Under the front of a chair seat, two side rails, each 38 mm thick, stand with their inner faces 504 mm apart. This part keeps them apart and carries a 38 mm wide centre bearer, which lies on top of it and butts against its rear face, down to 68 mm below the top. At worst, with the sitter perched on the seat's front edge, the bearer brings 1,670 N.

Its top is 330 mm above the floor and its centre plane 176 mm in front of the middle of the base. On each rail's inner face are two 18 mm washers: one 207 mm in front of the middle and 303 high, the other 151 in front and 347 high.

The chair glides over a fixed base, whose sides stand from 214 to 252 mm off centre and are 235 mm high. Here the chair sinks about 7 mm on the way forward. Fingers can get in there. Outdoor use, 400 a year.

The load sits in the middle and the tight spot is at the ends, so the depth follows the bending. It is 85 mm deep over the middle 140 mm and 58 mm from x = 190 outward. In 38 mm HDPE the middle takes 1,670 × 504 / 4 = 210 Nm, or 4.6 MPa. At 58 mm throughout it would be 9.9, over the 8.3 allowed.

The shallow ends pass about 30 mm above the base sides at the front of the glide. Full depth would leave 3 mm, a finger trap.

At 38 mm thick it fits between the washers, 2.5 mm behind the lower one and 8 mm under the upper. It is routed from board, with 60 mm radii where the depth changes.

Two countersunk holes in the front face take 5 × 70 screws into the bearer. Each end has two pilots, 24 mm apart, for screws through the rails.

The part in FreeCAD (millimetres):

```python
"""Stretcher. Keeps the seat rails apart and carries the bearer; deep in the middle, shallow where it passes over the base.

The origin is the middle of its top; x runs across the chair, y rearward and z up.
"""

import FreeCAD as App
import Part
from FreeCAD import Vector

THICK = 38
INSIDE_R = 10  # inside corners that the router leaves
BASE_X = 214  # inner face of base side
RAIL_X = BASE_X + THICK  # inner face of the seat rail
POST_X = RAIL_X + THICK  # outer face of the seat rail, where the end screws' heads lie
STRETCHER_SCREW_PITCH = 24  # between the two screws at each end, one above the other
STRETCHER_BELLY = ((190, 58), (70, 85))  # from the middle, and its depth there
BEARER_SCREW_DOWN = (34, 54)
LONG_SCREW = (5, 70)
PILOT, PILOT_EXTRA, SCREW_PLAY = {4: 3, 5: 3.5}, 1, 0.5

STRETCHER_SCREWS = [(k * STRETCHER_SCREW_PITCH - STRETCHER_BELLY[0][1]) / 2 for k in (-1, 1)]
BEARER_SCREWS = [-down for down in BEARER_SCREW_DOWN]

under = [(x, -depth) for x, depth in ((RAIL_X, STRETCHER_BELLY[0][1]), *STRETCHER_BELLY)]
outline = [(-RAIL_X, 0), *((-x, z) for x, z in under), *under[::-1], (RAIL_X, 0), (-RAIL_X, 0)]
wire = Part.makePolygon([Vector(x, -THICK / 2, z) for x, z in outline])
stretcher = Part.Face(wire).extrude(Vector(0, THICK, 0))
belly_edges = [
    e for e in stretcher.Edges
    if abs(e.CenterOfMass.y) < 1 and abs(e.CenterOfMass.x) < BASE_X and e.Length < THICK + 1
]
stretcher = stretcher.makeFillet(6 * INSIDE_R, belly_edges)

# Clearance holes with countersinks
holes = []
for z in BEARER_SCREWS:
    start = Vector(0, -THICK / 2, z)
    holes.append(Part.makeCylinder((LONG_SCREW[0] + SCREW_PLAY) / 2, THICK, start, Vector(0, 1, 0)))
    holes.append(Part.makeCone(LONG_SCREW[0], 0, LONG_SCREW[0], start, Vector(0, 1, 0)))

pilots = [
    Part.makeCylinder(
        PILOT[LONG_SCREW[0]] / 2,
        LONG_SCREW[1] + PILOT_EXTRA,
        Vector(side * POST_X, 0, z),
        Vector(-side, 0, 0),
    )
    for side in (-1, 1)
    for z in STRETCHER_SCREWS
]
for tool in holes + pilots:
    stretcher = stretcher.cut(tool)

result = stretcher
Part.show(result)
```
